A cable chain follows the moving bridge of a benchtop scanner and needs a bed to roll in along the outside of the right side beam, which is 1,140 mm long; 40 a year. Take as datum the middle of the beam's length, on its outer face at the line of its upper 8 mm slot, which holds M5 slot nuts: the chain is 28 mm wide and 20 mm high, runs along a line 21 mm out and rests 21 mm below, and its fixed end has two M3 holes 14 mm apart, centred 20 mm behind the datum. A 10 mm cable also lies loose from the rear end of the beam to the chain, and nothing may snag the chain as it rolls.

The chain needs a floor and a guard on both sides, which is a stock channel: 45 × 30 mm with 2 mm walls, in 6063-T6. Sawn to the beam's full 1,140 mm, it carries the chain in front and the loose cable behind. Inside it is 41 mm wide, so the 28 mm chain has room to wander without climbing out.

Three 5.5 mm holes, 480 mm apart, go through the inner wall 23 mm above the channel's underside, on the slot's line. Button-head screws there stand 2.75 mm into the tray and still miss the chain by about 2 mm. Being near the wall's top, they can be put in from above.

Two 3.4 mm holes in the floor hold the chain's end link, with nuts below. All holes are drilled in a jig before anodising.

CAD program (CadQuery, mm):

```python
"""Y tray.

The origin is at the middle of the beam's length, on its outer face, but level with
the tray's underside: 23 mm below the slot's line. X points to the front, Y outward, Z up.
"""

import cadquery as cq

WIDTH = 870
LENGTH = 1140
Y_CHAIN_AT = (456, 590, 49)
Y_TRAY = (LENGTH, 45, 30)
TRAY_WALL = 2
CHAIN_BOLTS = [(-7, 0), (7, 0)]
Y_TRAY_BOLTS = [(-480, 23), (0, 23), (480, 23)]


def angle_section(width, height, wall, walls=1):
    """An angle, or with two walls a channel, with its heel at the origin."""
    inner = width - (walls - 1) * wall
    points = [(0, 0), (width, 0)]
    if walls == 2:
        points += [(width, height), (inner, height), (inner, wall)]
    else:
        points += [(width, wall)]
    points += [(wall, wall), (wall, height), (0, height)]
    return cq.Workplane("YZ").polyline(points).close()


length = Y_TRAY[0]
piece = angle_section(*Y_TRAY[1:], TRAY_WALL, 2).extrude(length / 2, both=True)

bolt_holes = (
    cq.Workplane("XZ")
    .pushPoints(Y_TRAY_BOLTS)
    .circle(5.5 / 2)
    .extrude(-TRAY_WALL)
)

# the chain's end, seen from the middle of the tray
chain_x = LENGTH / 2 - Y_CHAIN_AT[1]
chain_y = Y_CHAIN_AT[0] - WIDTH / 2
chain_holes = (
    cq.Workplane("XY", origin=(chain_x, chain_y, 0))
    .pushPoints(CHAIN_BOLTS)
    .circle(3.4 / 2)
    .extrude(TRAY_WALL)
)

result = piece.cut(bolt_holes).cut(chain_holes)
```
